Two hooks under a round cap catch the ears of a glue cartridge as the cap is turned. Between cap and hook we need a spacer that makes room for the ear. Each cap has two, opposite each other, so 600 a year.

Measure from the cap's axis and its underside.

- The cap's flange has a radius of 28.5 mm.
- Two M2.5 screws pass down from cap to hook, 22.5 mm out and 11 mm either side of the middle.
- The hook has a recess for the ear, 1.5 mm below its own top face.
- The ears are 2 mm thick, with their top nominally 1 mm below the cap. They may sit up to 0.9 mm higher or 0.8 mm lower. As the cap turns, their corners sweep a radius of 19.0 mm.

Each spacer carries up to 1,250 N in compression, close to a hot barrel.

Thickness is the real choice. At 3 mm, together with the hook's 1.5 mm recess, the ear gets a space of 4.5 mm. That leaves 1 mm above it and 1.5 mm below, enough for its scatter of 0.9 and 0.8 mm.

The outline is a segment of the cap's own circle, radius 28.5 mm, so the stack looks like one piece from outside. The straight inner edge lies 19.5 mm from the axis and clears the turning ears by 0.5 mm.

About 245 mm² remains after the two 2.9 mm screw holes, so 1,250 N presses with only 5 MPa.

It is flat and has no threads, so it is laser cut from aluminium 6061 sheet and anodised to match the cap. Aluminium also stands the heat without creeping, as a plastic spacer might.

The model, in build123d:

```python
"""Hook spacer."""

import math
from functools import cache
from typing import NamedTuple
from build123d import *

DOWN = (0, 0, -1)
SIDES = (-1, 1)
CUT = Mode.SUBTRACT
PITCH = {2.5: 0.45, 3: 0.5, 4: 0.7, 5: 0.8, 6: 1.0, 8: 1.25}
CLEARANCE = {2.5: 2.9, 3: 3.4, 4: 4.5, 5: 5.5, 6: 6.6}
COUNTERBORE = {2.5: 5, 3: 6, 4: 8, 5: 10, 6: 11}
DRILL_POINT = 118
EDGE_BREAK = 0.3
BARREL_TOP = 111.5
CAP_R = 28.5
CAP_FLAT = 21
CAP_Z = 118
HOOK_REBATE = 19.5
HOOK_SPACER_T = 3
HOOK_SCREWS = (22.5, 11)
HOOK_H = CAP_Z - BARREL_TOP - HOOK_SPACER_T


class Holes(NamedTuple):
    """Like holes: their mouths, the way into the metal, and the depth at full diameter."""
    kind: str  # drilled, tapped or reamed
    d: float
    at: list
    along: tuple
    depth: float
    blind: bool = False
    head: tuple = (0, 0)  # counterbore: diameter, depth
    sink: float = 0  # diameter of a 90 degree countersink
    pitch: float = 0

    @property
    def core(self):
        """The drill's diameter."""
        return round(self.d - (0.1 if self.blind else 0.2), 1) if self.kind == "reamed" else round(self.d - self.pitch, 2 if self.d <= 3 else 1)

    @property
    def core_depth(self):
        return self.depth + self.blind * {"tapped": 3 * self.pitch, "reamed": 1}.get(self.kind, 0)

    def seats(self, lift=0.0):
        """Where a screw's head bears in each hole, z out of the metal."""
        way = Vector(self.along)
        return [Location(Plane(Vector(p) + way * (self.head[1] - lift), z_dir=-way)) for p in self.at]

    def exits(self):
        """The far end of each hole, z out of the metal."""
        way = Vector(self.along)
        return [Location(Plane(Vector(p) + way * self.depth, z_dir=way)) for p in self.at]


def drilled(d, at, along, depth, **more):
    return Holes("drilled", d, at, along, depth, **more)


def clear(m, at, along, depth, bore=0, broken=False):
    """Clearance holes for M screws, counterbored that deep; a counterbore that hands meet has its edge broken."""
    return drilled(CLEARANCE[m], at, along, depth, head=(COUNTERBORE[m], bore) if bore else (0, 0), sink=broken * (COUNTERBORE[m] + 2 * EDGE_BREAK))


def tapped(m, at, along, depth, pitch=0, **more):
    return Holes("tapped", m, at, along, depth, pitch=pitch or PITCH[m], **more)


def half_section(points):
    with BuildSketch(Plane.XZ) as outline:
        Polygon(*points, align=None)
    return outline.sketch


def turned(points, mode=Mode.ADD):
    """Revolves a list of (radius, z) about Z."""
    return revolve(half_section(points), Axis.Z, mode=mode)


def block(xs, ys, zs, mode=Mode.ADD):
    """A box between two x, two y and two z."""
    with Locations((sum(xs) / 2, sum(ys) / 2, sum(zs) / 2)):
        Box(abs(xs[1] - xs[0]), abs(ys[1] - ys[0]), abs(zs[1] - zs[0]), mode=mode)


def rod(d, zs, at=(0, 0), mode=Mode.ADD):
    with Locations((*at, sum(zs) / 2)):
        Cylinder(d / 2, abs(zs[1] - zs[0]), mode=mode)


def across(size):
    return (-size / 2, size / 2)


def cut_holes(groups):
    for holes in groups.values():
        r, core, end = holes.d / 2, holes.core / 2, -holes.core_depth
        rim = holes.head[0] / 2 or r
        mouth = [(holes.sink / 2, 0), (rim, rim - holes.sink / 2)] if holes.sink else [(rim, 0)]
        if holes.head[0]:
            mouth += [(rim, -holes.head[1]), (r, -holes.head[1])]
        floor = [(core, -holes.depth), (core, end)] if end < -holes.depth else []
        tip = end - holes.blind * core / math.tan(math.radians(DRILL_POINT / 2))
        with BuildPart(mode=Mode.PRIVATE) as cutter:
            turned([(0, 0), *mouth, (r, -holes.depth), *floor, (0, tip)])
        with Locations(*holes.seats(lift=holes.head[1])):
            add(cutter.part, mode=CUT)


HOOK_HOLES = {"screws": tapped(2.5, [(HOOK_SCREWS[0], s * HOOK_SCREWS[1], 0) for s in SIDES], DOWN, HOOK_H)}
HOOK_SPACER_HOLES = {"screws": clear(2.5, HOOK_HOLES["screws"].at, DOWN, HOOK_SPACER_T)}


@cache
def make_hook_spacer():
    """Makes room for the cartridge's ear between cap and hook."""
    with BuildPart() as spacer:
        rod(2 * CAP_R, (-HOOK_SPACER_T, 0))
        block((HOOK_REBATE, CAP_R + 1), across(2 * CAP_FLAT), (-HOOK_SPACER_T, 0), Mode.INTERSECT)
        cut_holes(HOOK_SPACER_HOLES)
    return spacer.part


result = make_hook_spacer()
```
